- A drone's stabilised camera, 29 g in all, hangs from this part on four soft dampers.
- Datum: the point where the camera's axes cross; x right, y to tail, z up.
- It rests at z 32 on four plastic bosses of the body, 3.6 across, at (±23, 18) and (±22.3, 0), with 1.7 mm screws from above.
- Dampers at (±13.3, -6) and (±13.3, 14) are pulled through from below. Each has a 4.0 neck made for a plate 1.2 thick, and 5.4 shoulders.
- A circuit board hangs just below, x ±9.4, y -10.5 to 21. Its plug reaches z 31.8. The plug's leads leave toward the tail at y 22 and rise from y 24 on. The camera's harness runs under the board at z 27 and turns down behind y 24. Neither must rub.
- A hard landing multiplies the weight by four.
- 20,000 a year.

The load is small: 0.029 x 9.81 x 4 = 1.1 N over four dampers. What matters is a free way for the leads, because anything that rubs there carries vibration past the dampers.

So the part is a flat U, open toward the tail. Its opening is 19.6 mm wide, a little more than the board below, so the plug, which ends 0.2 mm under the plate, can swing up into it on the dampers. The leads rise behind the legs, which end at y 20.5, and the harness stays below the plate. Two legs, 7.7 mm wide, hold the dampers, and a 3 mm bar joins them in front.

The plate is 1.2 mm thick, as the dampers' necks require, with plain 4.0 mm holes. Four ears reach out to the bosses, with 1.9 mm holes for the screws.

With every feature in one flat plate, a simple open-and-shut mould is enough. PC-ABS is stiff beside the dampers, so they do the moving.

CAD program (CadQuery, mm):

```python
"""Damper bracket."""

import math
import cadquery as cq

WALL = 1.2
CLEAR_D = 1.9
SMALL_H = 6.0
LINK_T = 1.8
YAW_LINK_Z = 17.0
PLATE_Z = YAW_LINK_Z + LINK_T + SMALL_H
DAMPERS = [(x, y) for y in (-6, 14) for x in (13.3, -13.3)]
DAMPER_H = 6.0
DAMPER_NECK = 4.0
BRACKET_Z = PLATE_Z + WALL + DAMPER_H
BRACKET_SCREWS = [(23, 18), (-23, 18), (22.3, 0), (-22.3, 0)]


def rect(x0, x1, y0, y1):
    """A plate of the bracket's thickness between the given sides."""
    return (
        cq.Workplane("XY", origin=(0, 0, BRACKET_Z))
        .moveTo((x0 + x1) / 2, (y0 + y1) / 2)
        .rect(abs(x1 - x0), abs(y1 - y0))
        .extrude(WALL)
    )


front, rear = [y for x, y in DAMPERS[::2]]
bracket = rect(-17.5, 17.5, front - 7.5, rear + 6.5).edges("|Z").edges("<Y").fillet(8)
bracket = bracket.cut(rect(-9.8, 9.8, front - 4.5, rear + 10).edges("|Z").fillet(2))
for x, y in BRACKET_SCREWS:
    tab = rect(math.copysign(11, x), x + math.copysign(2.5, x), y - 2.5, y + 2.5)
    bracket = bracket.union(tab.edges("|Z").fillet(2.4))

result = (
    cq.Workplane("XY", origin=(0, 0, BRACKET_Z))
    .add(bracket.val())
    .pushPoints(DAMPERS)
    .circle(DAMPER_NECK / 2)
    .cutThruAll()
    .pushPoints(BRACKET_SCREWS)
    .circle(CLEAR_D / 2)
    .cutThruAll()
)
```
